The bolted cover of an outdoor transformer tank must be sealed against oil at -25 to 90 °C, with up to 35 kPa under the cover. Measured on the tank's centre, the wall is 1,794 x 970 mm outside with 20 mm corner radii and 7.94 mm thick, its top flush with a flat rim round it; 62 M12 bolts pass through 14 mm holes whose centres lie 35 mm outside the wall, and steel stops beyond them hold the cover 4.76 mm above the rim. The cover comes down with the core and coils hanging from it, so nobody can reach in to straighten the seal, and 150 tanks are built a year.

The seal is a single frame cut from 6 mm nitrile sheet, so it has no joints that could leak. Nitrile withstands hot mineral oil. The stops leave 4.76 mm, which squeezes the rubber by a fifth once the bolts have drawn the cover down onto them.

The frame follows the outside of the wall and is 25 mm wide, which ends 3 mm short of the bolt holes. It therefore needs no holes of its own, and no bolt can leak. Squeezed, it spreads to 25 x 6/4.76 = 31.5 mm. Between the tank's inside and the bolts' shanks there are about 37 mm, because it may also spread inwards over the top of the wall.

It is glued to the rim, so that it stays in place while the heavy load is lowered through it. The oil lifts the cover with about 61 kN, or only 1 kN a bolt, so the bolts' main work is to squeeze the rubber.

The part in CadQuery (millimetres):

```python
"""Cover gasket. Is stuck on the rim inside the bolts, with room to spread on both sides"""

import cadquery as cq

COVER_GASKET = 6
TANK_L = 1794
TANK_W = 970
TANK_CORNER = 20
COVER_GASKET_W = 25  # from the rim's inner edge

opening = (
    cq.Workplane("XY")
    .rect(TANK_L, TANK_W)
    .extrude(COVER_GASKET)
    .edges("|Z")
    .fillet(TANK_CORNER)
)

result = (
    cq.Workplane("XY")
    .rect(TANK_L + 2 * COVER_GASKET_W, TANK_W + 2 * COVER_GASKET_W)
    .extrude(COVER_GASKET)  # the rim bolts, at 80 N m, squeeze it down to the stops
    .edges("|Z")
    .fillet(TANK_CORNER + COVER_GASKET_W)
    .cut(opening)
)
```
